An engine hoist changes its reach with an arm that slides in the boom, a tube 62 mm square inside. A 16 mm bolt locks the arm at one of four boom holes, 184 mm apart. The boom's floor stops supporting the arm 656 mm ahead of the first hole, so 104 mm ahead of the last. The chain hangs from a second 16 mm bolt, 726 mm ahead of the lock bolt and 12 mm below the arm's axis; its links are 33 mm wide and must hang plumb from 48° boom down to 53° up. Loads are 2,000, 1,500, 1,000 and 500 kg from shortest to longest reach. Yearly quantity: 4,000.

The third hole is the hardest case: 1,000 kg acts 438 mm beyond the boom's support, which makes 4.3 kN·m. A 60 x 60 x 6 mm tube in S355 has 19.6 cm³ and sees 219 MPa. It slides with 2 mm of play.

The tube runs 80 mm behind the lock bolt. At full reach this gives 184 mm inside the support instead of 104, so the tail's reaction is 4.9 kN x 622 / 184 = 17 kN rather than 29 kN on the bolt.

A slot 36 mm wide is open at the front and runs 95 mm back along the underside. It lets the links swing to plumb at both ends of travel. It lies ahead of the highly bent length.

The tube is sawn, cross-drilled 16.5 mm for both bolts, and milled for the slot.

CAD program (CadQuery, mm):

```python
"""Extension."""

import cadquery as cq

CORNER = 1.5
PIN_HOLE = 16.5
EXT, EXT_FRONT = 60, 770  # it slides in the boom with 2 mm of play
EXT_WALL = 6
EXT_TAIL = 80
CHAIN_IN, CHAIN_DROP = 44, 12
SLOT_W = 36
EXT_SLOT = 95


def square_bar(size, radius, start, end):
    return (
        cq.Workplane("YZ", origin=(start, 0, 0))
        .rect(size, size)
        .extrude(end - start)
        .edges("|X")
        .fillet(radius)
    )


def square_tube(size, wall, start, end):
    outer = square_bar(size, CORNER * wall, start, end)
    inner = square_bar(size - 2 * wall, (CORNER - 1) * wall, start, end)
    return outer.cut(inner)


pin_holes = (
    cq.Workplane("XZ")
    .pushPoints([(0, 0), (CHAIN_IN - EXT_FRONT, -CHAIN_DROP)])
    .circle(PIN_HOLE / 2)
    .extrude(EXT, both=True)
)

slot = (
    cq.Workplane("XY", origin=(-EXT_FRONT, 0, -EXT / 2))
    .slot2D(2 * EXT_SLOT, SLOT_W)
    .extrude(EXT_WALL)
)

arm = square_tube(EXT, EXT_WALL, -EXT_FRONT, EXT_TAIL).cut(pin_holes).cut(slot)

result = arm
```
